A gripper carries inductive switches with smooth 8 mm barrels, and each has to be held at its set depth. Distances are from the flat seat beside the barrel, positive outward, mm.

- The barrel lies upright in an 8.5 groove that is open outward. Pushed to the back of the groove, it stands 1.75 proud of the seat.
- M3 threads in the seat, 6 deep, are 8.5 to either side of the barrel's middle.
- The seat is the floor of a milled pocket, 12.4 high and 26.4 wide, with 3.7 corner radii.
- The holder must grip the barrel firmly against robot accelerations, yet not crush it.
- Users change switches on the robot with one hex key, and cables pass close by, so no screw head should stick out.

The holder is a small clamp bar, 26 x 12 x 5, milled from 6061 and anodised black. Its corners have a 3.5 radius, so it drops into the pocket with 0.2 all round and cannot turn.

A cradle of 8 mm diameter crosses the underside. It matches the barrel, so the pressure is spread over an arc and not along a line. The cradle is 1.2 deep, and the barrel stands 1.75 proud. The bar therefore stops 0.55 short of its seat, and the screws press on the switch instead of bottoming on the body.

The two screw holes are 17 apart, one each side of the barrel, so it is clamped evenly. They are countersunk at 90°, which keeps the M3 heads flush. Over the cradle 3.8 of metal remains to carry the bending.

As the bar never reaches its seat, only the screws' torque limits the press on the barrel. They are tightened to 0.2 N m, which a plain hex key can't show and a hand easily exceeds. The user's one key must therefore be a 2 mm hex torque key set to 0.2 N m, and the user's instructions must say so. That gives about 330 N a screw (torque / (0.2 x 3 mm)) and 670 N on the barrel. With friction of 0.15 at the bar and at the groove, some 200 N then hold the switch, far more than its few dozen grams need. The bar, 12 x 3.8 over the cradle, bends at about 100 MPa. The usual 1 N m for an M3 would put 3,300 N on the barrel and 490 MPa in the bar, past the 275 MPa at which 6061-T6 yields. If the switch's maker allows less than 670 N on the barrel, the torque comes down in proportion.

The model, in build123d:

```python
"""Sensor bracket."""

from build123d import *

M3_CLEAR, M3_SINK = 3.4, 6.8
BRACKET_W = 26
BRACKET_H = 12
BRACKET_T = 5
BRACKET_CORNER = 3.5
BRACKET_PITCH = 17
CRADLE_D, CRADLE_DEPTH = 8, 1.2  # on an 8 mm barrel the bracket stands 0.55 off its seat

with BuildPart() as bracket:
    with BuildSketch():
        RectangleRounded(BRACKET_H, BRACKET_W, BRACKET_CORNER)
    extrude(amount=BRACKET_T)
    with Locations((0, 0, CRADLE_DEPTH - CRADLE_D / 2)):
        Cylinder(CRADLE_D / 2, BRACKET_H, rotation=(0, 90, 0), mode=Mode.SUBTRACT)
    with Locations((0, 0, BRACKET_T)), GridLocations(0, BRACKET_PITCH, 1, 2):
        CounterSinkHole(M3_CLEAR / 2, M3_SINK / 2, counter_sink_angle=90)

result = bracket.part
```
